- A shell that closes the underside of a drone's motor mount against stones, spray and wash water.
- Datum: where the arm tube's axis meets the rotor's. x points outboard, z up.
- Above: an upper shell ends at z = 0. Its rim is 140 mm wide, reaches x = 82 and x = -85, and is round outboard and 68 mm wide inboard.
- Inside: a cast mount with four feet at z = -58, each with an M3 thread, at x = ±11, y = ±34.
- The 45 mm tube enters from inboard. Three motor leads enter below it, down to z = -44.
- A speed controller's end face stands at x = -88.
- On half of the arms a spray rod with a 40 x 80 mm flange is screwed up against this part, through to the feet. A hose and leads pass down its 30 mm bore.
- 80,000 a year.

One shell has to serve arms with and without a spray rod. It is an open tub with a flat floor, injection-moulded in PP-GF30, which stands up to farm chemicals.

The rim repeats the upper shell's outline at z = 0, so the two meet flush. From there the sides taper inward to z = -60. This gives generous draft, and the tub leaves the mould straight up and down.

Walls and floor are 2 mm, with two exceptions. The flanks that slant from the inboard end to the round part are 2.2 to 2.8 mm. In the steeper taper below z = -48 the wall runs from 1.6 mm at the outboard bend to 3.4 mm where these flanks meet the floor. The floor lies directly on the four feet. With a spray rod fitted, it is clamped between flange and feet. Four 3.4 mm holes pass the M3 screws, and a 30 mm hole in the middle matches the rod's bore. Left open on the arms without a rod, this hole would let in spray, wash water and stones of up to 30 mm. So those arms get a bought snap-in polyethylene plug for a 30 mm hole in a 2 mm floor, 40,000 a year. It is pushed in from below, so that stones only press its head against the floor.

Two 5 mm holes at x = -28, y = ±48 drain what runs in along the tube. The arms without a rod rise 3° outboard and lean 7°, one to each side, so a drain in the middle of the plug would leave water almost 8 mm deep at the floor's low edge. With these holes less than 1 mm stays. The arms with a rod fall 3° outboard: there over 3 mm stays at the floor's outboard edge, and the rest runs off mainly down the rod's bore. Grit under 5 mm and a little spray can still enter through them.

The inboard end has one notch: 46 mm round for the tube, then a slot 24 to 26 mm wide down to z = -45 for the motor leads. Because it is open at the top, the guard can be fitted after tube and leads are in place. The floor's inside edge has a 2 mm radius.

The part in build123d (millimetres):

```python
"""Lower guard."""

import math
from build123d import *

UP = (0, 0, 1)
LEFT = (-1, 0, 0)
CUT = Mode.SUBTRACT
TUBE_D = 45
BASE_FOOT = -58
STEM_SCREWS = [(x, y) for x in (11, -11) for y in (34, -34)]
DRAINS = [(-28, y) for y in (48, -48)]  # near the floor's lowest spot on the arms without a spray rod, whichever way they lean
GUARD_WALL = 2
GUARD_UPPER = [(0, 70, 82, 85, 34), (6, 69.8, 81.8, 84.8, 33.8), (37, 54, 58, 71, 24)]  # z, half width, reach outboard, reach inboard, half width there
GUARD_LOWER = [GUARD_UPPER[0], (-48, 66, 78, 83, 33), (BASE_FOOT - GUARD_WALL, 58, 69, 76, 28)]
STEM_TOP = BASE_FOOT - GUARD_WALL


def facing(at, way):
    return Plane(at, z_dir=way).location


def outline(corners, on=Plane.XY):
    """A sketch through corners (x, y) or (x, y, radius)."""
    with BuildSketch(on) as flat:
        Polygon(*(c[:2] for c in corners), align=None)
        for x, y, r in (c for c in corners if len(c) > 2 and c[2]):
            fillet(flat.vertices().sort_by_distance((x, y, 0))[0], r)
    return flat.sketch


def pad(corners, z0, z1, draft=0, on=Plane.XY, mode=Mode.ADD):
    """An outline extruded from z0 to z1, narrowing by the draft."""
    plane = on.offset(z0)
    if z1 < z0:
        plane, corners = Plane(plane.origin, plane.x_dir, -plane.z_dir), [(c[0], -c[1], *c[2:]) for c in reversed(corners)]
    return extrude(outline(corners, plane), abs(z1 - z0), taper=draft, mode=mode)


def post(at, d, height, draft=0, way=UP, mode=Mode.ADD):
    """A boss, pin or cored hole that is d across where it starts."""
    foot = (Align.CENTER, Align.CENTER, Align.MIN)
    with Locations(facing(at, way)):
        if draft:
            Cone(d / 2, d / 2 - height * math.tan(math.radians(draft)), height, align=foot, mode=mode)
        else:
            Cylinder(d / 2, height, align=foot, mode=mode)


def skin(sections, ruled=True, mode=Mode.ADD):
    """A loft through (z, outline)."""
    return loft([outline(corners, Plane.XY.offset(z)) for z, corners in sections], ruled=ruled, mode=mode)


def inside_corners(part):
    """The edges at which two faces meet in a sharp inside corner."""
    sides = {}
    for face in part.faces():
        for edge in face.edges():
            sides.setdefault(edge, []).append((face.normal_at(edge @ 0.5), edge % 0.5))
    return ShapeList(edge for edge, pair in sides.items() if pair[0][0].cross(pair[-1][0]).dot(pair[0][1]) < -0.6)


def guard_body(rows, wall=0, mode=Mode.ADD):
    """Round outboard, boxed toward the speed controller."""
    sections = []
    for k, (z, r, tip, back, half) in enumerate(rows):
        r, tip, back, half, last = r - wall, tip - wall, back - wall, half - wall, k == len(rows) - 1
        side = [(-back, half, 8 - wall), (-r / 2, r, 30), (tip, r, r - 3)]
        sections.append((z - last * math.copysign(wall, z), [*((x, -y, c) for x, y, c in side), *reversed(side)]))
    return skin(sections, mode=mode)


def guard_notch(mode):
    """For the tube and, under it, the phase leads."""
    post((-70, 0, 0), TUBE_D + 1, 30, way=LEFT, mode=mode)
    pad([(-12, -45, 4), (12, -45, 4), (14, 0), (-14, 0)], -100, -70, on=Plane.YZ, mode=mode)


with BuildPart() as guard:
    guard_body(GUARD_LOWER)
    guard_body(GUARD_LOWER, GUARD_WALL, CUT)
    fillet(inside_corners(guard.part).group_by(Axis.Z)[0], GUARD_WALL)
    guard_notch(CUT)
    for x, y, d in [(0, 0, 30), *((x, y, 3.4) for x, y in STEM_SCREWS), *((x, y, 5) for x, y in DRAINS)]:  # without a spray rod, a plug closes the first
        post((x, y, STEM_TOP), d, GUARD_WALL, mode=CUT)

result = guard.part
```
